Front support of a dryer's bowl, standing on a level steel pan.

- Datum: bowl axis, 114 mm behind the faceplate's front and 307 mm above the pan. The axis falls 10° to the rear.
- Shell: 296 mm outside, to be held in the plane square to the axis there.
- Heating blankets on the shell: one on the right ends 32 mm below the axis; one on the lower left starts 71 mm below it. The lower one slides in from the rear afterwards, 3 mm off the shell, with two cans 16 mm across and 9 mm high, at 238° counterclockwise from the right.
- Trough under the shell: down to 171 mm, and 81 mm to the right.
- Pan: 3 mm thick, flanges 256 mm apart and 27 mm high. M8 mount studs at ±100 mm and M6 bolts from below at ±45 mm, all 23 mm in front of the datum.
- Load: 20 kg, plus 845 N turning at 47 Hz.
- Splashes of water; 200 a year.

Below the axis, both sides of the shell are bare only between 32 and 71 mm. The saddle therefore holds the bowl by two horns, welded to the shell from 35 to 67 mm below the axis. Lower down its cut-out stands 8 mm off the shell, so the second blanket slides through. A 26 mm wide notch, reaching 16 mm off the shell, lets its cans pass, and the trough has 6 mm of room.

It is laser-cut from 6 mm 316L, which welds to the bowl. With the load straight down, each horn takes (845 + 196) / 2 = 520 N. At its 15 x 6 mm root, about 10 mm off the weld, that gives 520/90 + 520 x 10/225 = 29 N/mm². The load turns, though: sideways it puts up to 845/2 = 423 N on each horn, about 16 mm above the root, and adds at most 423 x 16/225 = 30 N/mm². The root thus sees no more than 59 N/mm².

The foot is bent back to 80° from the plate, so it lies flat on the pan under the tilted bowl and reaches the studs. It is 236 mm wide, to fit between the flanges; above them the plate widens to 312 mm. The foot has 9 mm holes for the studs and is tapped M6 for the bolts. These holes start only 5 mm from the bend, so they are drilled after bending; cut before it, they would be drawn oval.

CAD program (CadQuery, mm):

```python
"""Saddle. The origin is on the bowl's axis, in the plate's front face; y runs up the plate and z forward along the axis, so the level pan is tilted by 10 degrees here."""

import math
import cadquery as cq

CLEAR = {3: 3.4, 3.5: 3.9, 4: 4.5, 5: 5.5, 6: 6.6, 8: 9}
TRAY_Z = 760
AXIS_Y, AXIS_Z, TILT = 113.5, 1110, 10
BOWL_R = 146
SHELL_T = 2
TROUGH_FALL = 26
TROUGH_X = 79
DRAIN_AT = (63, -154.5)
DRAIN_WALL = 1.5
HOSE_TAIL = 32
BLANKET_ANGLES = (17, 238)
THERMOSTAT_NOTCH = (26, 16)
SADDLE_D, SADDLE_T, SADDLE_X, SADDLE_V, SADDLE_HIP, SADDLE_HORN, SADDLE_RELIEF = 114, 6, 156, -35, -90, 32, 8
FOOT_X = 118
FOOT_L = 34
MOUNT_X = 100
MOUNT_YS = (203, 591)
MOUNT_H = 20
PAN_T = 3
PAN_H = 30
SADDLE_BOLT_XS = (-45, 45)


def sin(angle):
    return math.sin(math.radians(angle))


def cos(angle):
    return math.cos(math.radians(angle))


def tan(angle):
    return math.tan(math.radians(angle))


def outline(points):
    """A closed sketch through corners (u, v) or (u, v, radius)."""
    corners = [p[:2] for p in points]
    sketch = cq.Sketch().polygon(corners + corners[:1])
    for p in points:
        if len(p) == 3:
            sketch = sketch.vertices(cq.selectors.NearestToPointSelector((p[0], p[1], 0))).fillet(p[2]).reset()
    return sketch


SHELL_R = BOWL_R + SHELL_T
TROUGH_V = DRAIN_AT[1] - HOSE_TAIL / 2 + DRAIN_WALL  # its floor is level with the drain's bore
SADDLE = cq.Location((0, AXIS_Y, AXIS_Z), (1, 0, 0), 90 - TILT) * cq.Location((0, 0, -SADDLE_D))
PAN_TOP = TRAY_Z + MOUNT_H + PAN_T


def trough_line(out):
    """Start, knee and corner of a line that runs so far outside the trough's wetted face."""
    x, v, low = (SHELL_T - out) * sin(TROUGH_FALL), (SHELL_T - out) * cos(TROUGH_FALL) - SHELL_R, TROUGH_V - out
    return [(x, v), (x + (v - low) / tan(TROUGH_FALL), low), (TROUGH_X + out, low)]


def trough_patch(out):
    """Covers the trough's section, and reaches into the bowl's."""
    start, knee, corner = trough_line(out)
    return outline([(start[0], -BOWL_R / 2), start, (*knee, out + SHELL_T), (*corner, out + SHELL_T), (corner[0], -BOWL_R / 2)])


def standing_plate(d, t, r, corners):
    """A plate of thickness t square to the axis at depth d, through the corners, with a foot that is bent back round r to lie on the pan."""
    heel = (PAN_TOP + t / 2 - AXIS_Z + (d + t / 2) * sin(TILT)) / cos(TILT)
    ankle, mid, long = heel + PAN_H + t, -t / 2, FOOT_L + 2 * t
    plate = cq.Workplane("XY").placeSketch(outline([(-FOOT_X, ankle), (FOOT_X, ankle), *corners])).extrude(-t)

    mitre = t / 2 * cos(TILT) / (1 - sin(TILT))
    toe_y, toe_z = heel + long * sin(TILT), mid - long * cos(TILT)
    dy, dz = t / 2 * cos(TILT), t / 2 * sin(TILT)
    section = outline([
        (ankle, 0),
        (heel - mitre, 0, r + t),
        (toe_y - dy, toe_z - dz),
        (toe_y + dy, toe_z + dz),
        (heel + mitre, -t, r),
        (ankle, -t),
    ])
    foot = cq.Workplane("YZ").placeSketch(section).extrude(FOOT_X, both=True)
    return plate.union(foot)


body = standing_plate(SADDLE_D, SADDLE_T, 2 * SADDLE_T, [(SADDLE_X, SADDLE_HIP, 20), (SADDLE_X, SADDLE_V, 3), (-SADDLE_X, SADDLE_V, 3), (-SADDLE_X, SADDLE_HIP, 20)])

# Opening for the bowl, the trough and the thermostat
below_horns = (
    cq.Workplane("XY")
    .center(0, SADDLE_V - SADDLE_HORN - SHELL_R / 2)
    .rect(4 * SHELL_R, SHELL_R)
    .extrude(-SADDLE_T)
)
notch = (
    cq.Workplane("XY")
    .transformed(rotate=(0, 0, BLANKET_ANGLES[1]))
    .center(SHELL_R, 0)
    .rect(2 * THERMOSTAT_NOTCH[1], THERMOSTAT_NOTCH[0])
    .extrude(-SADDLE_T)
    .edges("|Z")
    .fillet(4)
)
opening = (
    cq.Workplane("XY")
    .circle(SHELL_R + SADDLE_RELIEF)
    .extrude(-SADDLE_T)
    .intersect(below_horns)
    .union(cq.Workplane("XY").circle(SHELL_R).extrude(-SADDLE_T))
    .union(cq.Workplane("XY").placeSketch(trough_patch(SADDLE_RELIEF)).extrude(-SADDLE_T))
    .union(notch)
)
body = body.cut(opening)

# Holes through the foot, square to the pan
pan = cq.Plane(SADDLE.inverse * cq.Location((0, MOUNT_YS[0], PAN_TOP)))
mount_holes = (
    cq.Workplane(pan)
    .pushPoints([(-MOUNT_X, 0), (MOUNT_X, 0)])
    .circle(CLEAR[8] / 2)
    .extrude(SADDLE_T)
)
bolt_holes = (
    cq.Workplane(pan)
    .pushPoints([(x, 0) for x in SADDLE_BOLT_XS])
    .circle(6 / 2)
    .extrude(SADDLE_T)
)

result = body.cut(mount_holes).cut(bolt_holes)
```
